A fan blows up into a finned heat sink through the shelf that it stands on, and all the air has to leave at the rear; this part shuts the front. The opening lies between two legs of the sink, 133.4 mm apart and 2.5 mm thick, and runs from the shelf up to the underside of the sink's base at 25 mm. The base's front face continues to 36 mm and is flush with the legs and fins. A circuit board begins 6 mm in front of that face. The air presses with less than 100 Pa, and the sink may reach 85 °C before a cut-out acts. Yearly need: 3,000, one per instrument.

The load is tiny: 100 Pa on 133 x 25 mm is 0.33 N. A flat film is enough, and it needs no screws in the thin legs. I use 0.5 mm polycarbonate, which stays stiff at 85 °C, cut with a steel-rule die and stuck to the sink's front face.

It is 138.4 mm wide, so it covers both legs to their outer edges and has 2.5 mm to stick to on each side. At 35 mm high it stands on the shelf and overlaps the base by 10 mm, where most of the adhesive goes. It stops 1 mm below the sink's top face, so a slightly high placing doesn't stand proud of it. The corners are rounded by 1 mm. At this thickness it leaves 5.5 mm to the circuit board.

The model, in CadQuery:

```python
"""Air baffle, drawn lying flat: y runs up from the shelf and z through the sheet.

SHELF_Z and SINK_Z are the heights of the shelf and of the sink's top face above the bench.
"""

import cadquery as cq

OVERLAY_T = 0.5
SHELF_Z = 101
SINK_Z = 137
SINK_LEG_X = 66.7

width = 2 * (SINK_LEG_X + 2.5)
height = SINK_Z - SHELF_Z - 1

result = (
    cq.Workplane("XY")
    .center(0, height / 2)
    .rect(width, height)
    .extrude(OVERLAY_T)
    .edges("|Z")
    .fillet(1)
)
```
